Totes 400 wide slide onto a robot's roller deck between two side guides. Design the right-hand one. It stands against a steel web; the two webs are 474 apart. Measure x forward from the deck's middle, heights from the floor, and depth inward from the web.

Rollers top out at 740, and the cover outside the web at 777, which totes must not touch. The deck ends at x ±390. A tote may arrive 18 off-line at the front and must end within 8. It pushes sideways with up to 200 N.

The web has M5 threads at x ±104 and ±311, height 756. Photocells, threaded M8 x 1, screw into this part, are locked by a nut outside the web, and look inward at x −275 and 358, height 756, lenses at depth 12.5; totes must not hit them. At the rear, a 20 square beam leaves the web at x −356, height 753, and a hood covers x −390 to −334 from depth 18 inward. 200 a year.

Totes rub along this part all day, so it should be slippery and cheap to replace. I rout it from HDPE plate, which needs no tool at 200 a year.

It is 30 thick, which leaves 414 between the guides, so a tote ends within 7 of the middle. Over the front 68 mm it thins to 17, which opens the mouth to 440 and catches a tote 20 off-line. It stands from 746 to 793: 6 above the rollers and 16 above the cover. The long edges on the tote's side are chamfered 1.5, and so are the edges of the flare and the rims of the photocells' pockets. A chamfer along the flat face alone would leave the front 60 mm, with the end edge that a tote meets first, and the pockets' rims sharp, and they could snag a tote.

Each photocell sits in a pocket 24 wide with a floor 13 thick, so its lens is 17.5 behind the rubbing face at the rear, and about 10.5 in the flared mouth. The pockets are open at the bottom. The holes in their floors, drawn at 8, are tapped M8 x 1 for the photocells.

At the rear the face is cut back to 17 over 57 mm, 1 clear of the hood, and a slot lets the beam through with 0.5 on each side. The M5 screws are countersunk 1.5 below the rubbing face. If they were flush, their steel heads would stand proud as that face wears, and scrape the totes. After 1 of wear a tote can end 8 off the middle, and the guide is due for replacement; the heads then still lie 0.5 below the face.

CAD program (OpenSCAD, mm):

```openscad
// Guide. The right one: x is forward, and y is up from its lower edge, 746 above the floor. Its back lies on z = 0, and the tote slides along its top face, which flares at the mouth.

$fn = 96;
eps = 0.01;

CLEAR = 5.5;  // clearance hole for M5, ISO 273
SINK = 11.4;  // countersink for ISO 10642
SEAM = 1;
DECK_HALF_L = 390;
GUIDE_TIP = 17;
GUIDE_T = 30;
GUIDE_FLARE = 68;
GUIDE_Z = 746;
GUIDE_TOP = 793;
GUIDE_R = 5;
GUIDE_SCREW_Y = [-311, -104, 104, 311];
GUIDE_SCREW_Z = 756;
// the photocells' places, counted rearward, and their pockets
BEAM_Y = [275, -358];
BEAM_WINDOW = [24, 16];
BEAM_FLOOR = 13;
BACKSTOP_L = 56;
STOP_BEAM = 20;
STOP_BEAM_AT = [356, 753];  // counted rearward, and its height above the floor
BEAM_PLAY = 0.5;
CORNER_R = 3.5;  // in the pockets and the notch

GUIDE_LEAD = 1.5;
GUIDE_REBATE = BACKSTOP_L + SEAM;
GUIDE_SUNK = 1.5;  // the screws' heads below the rubbing face, which may wear by 1

height = GUIDE_TOP - GUIDE_Z;
y = GUIDE_SCREW_Z - GUIDE_Z;
end = DECK_HALF_L;

// A rectangle on the x axis, with its upper corners rounded.
module guide_outline(l, h, r) {
    hull() {
        translate([-l / 2, 0]) square([l, h - r]);
        for (x = [r - l / 2, l / 2 - r])
            translate([x, h - r]) circle(r);
    }
}

module rounded_rectangle(w, h, r, grow = 0) {
    offset(r = r + grow) square([w - 2 * r, h - 2 * r], center = true);
}

// A bar from z = 0 up, with a chamfer round its top face.
module bar(l, h, r, t, lead) {
    hull() {
        linear_extrude(t - lead) guide_outline(l, h, r);
        translate([0, 0, t - eps])
            linear_extrude(eps) offset(delta = -lead) guide_outline(l, h, r);
    }
}

// A pocket from z = 0 down, with a chamfered rim.
module pocket(w, h, r, depth, lead) {
    translate([0, 0, -depth])
        linear_extrude(depth + eps) rounded_rectangle(w, h, r);
    hull() {
        translate([0, 0, -lead])
            linear_extrude(eps) rounded_rectangle(w, h, r);
        linear_extrude(eps) rounded_rectangle(w, h, r, lead);
    }
}

// The screws' heads lie sunk below the plane z = 0.
module countersink(depth, sunk) {
    r = SINK / 2 + sunk;
    translate([0, 0, -depth - eps]) cylinder(h = depth + 2 * eps, d = CLEAR);
    translate([0, 0, -r]) cylinder(h = r + eps, r1 = 0, r2 = r + eps);
}

// Where the square beam passes through the guide's rear end, inside the hood. It is open at the lower edge.
module beam_notch() {
    translate([-STOP_BEAM_AT[0], STOP_BEAM_AT[1] - GUIDE_Z - 3])
        rounded_rectangle(STOP_BEAM + 2 * BEAM_PLAY, STOP_BEAM + 2 * BEAM_PLAY + 12, CORNER_R);
}

// Round the photocells; they are open at the guide's lower edge.
module beam_windows() {
    for (b = BEAM_Y)
        translate([-b, 0, GUIDE_T])
            pocket(BEAM_WINDOW[0], 2 * BEAM_WINDOW[1], CORNER_R, GUIDE_T - BEAM_FLOOR, GUIDE_LEAD);
}

// What the flare takes off, with the chamfers round its slanting face and the pocket there. x runs down that face from its crest.
module mouth() {
    drop = GUIDE_T - GUIDE_TIP;
    out = 1;  // the chamfers start this far outside the upright sides, to run clean through them
    slope = sqrt(pow(GUIDE_FLARE, 2) + pow(drop, 2));
    stretch = slope / GUIDE_FLARE;
    thick = 5;

    translate([DECK_HALF_L - GUIDE_FLARE, 0, GUIDE_T])
        rotate([0, atan2(drop, GUIDE_FLARE), 0])
            difference() {
                translate([-slope / 4, -5, -2 * GUIDE_LEAD])
                    cube([1.5 * slope, height + 10, 20]);
                difference() {
                    translate([out, -out, -thick])
                        bar(2 * slope, height + 2 * out, GUIDE_R + out, thick, GUIDE_LEAD + out);
                    translate([(GUIDE_FLARE - DECK_HALF_L - BEAM_Y[1]) * stretch, 0, 0])
                        pocket(BEAM_WINDOW[0] * stretch - 2 * out, 2 * (BEAM_WINDOW[1] - out),
                               CORNER_R - out, thick + 1, GUIDE_LEAD + out);
                }
            }
}

difference() {
    bar(2 * DECK_HALF_L, height, GUIDE_R, GUIDE_T, GUIDE_LEAD);

    beam_windows();

    // a rebate for the hood
    translate([-end - 1, -1, GUIDE_TIP])
        cube([GUIDE_REBATE + 1, height + 2, GUIDE_T]);

    mouth();

    for (b = BEAM_Y)
        translate([-b, y, -eps]) cylinder(h = BEAM_FLOOR + 2 * eps, d = 8);

    for (x = GUIDE_SCREW_Y)
        translate([x, y, GUIDE_T]) countersink(GUIDE_T, GUIDE_SUNK);

    translate([0, 0, -eps]) linear_extrude(GUIDE_T + 2 * eps) beam_notch();
}
```
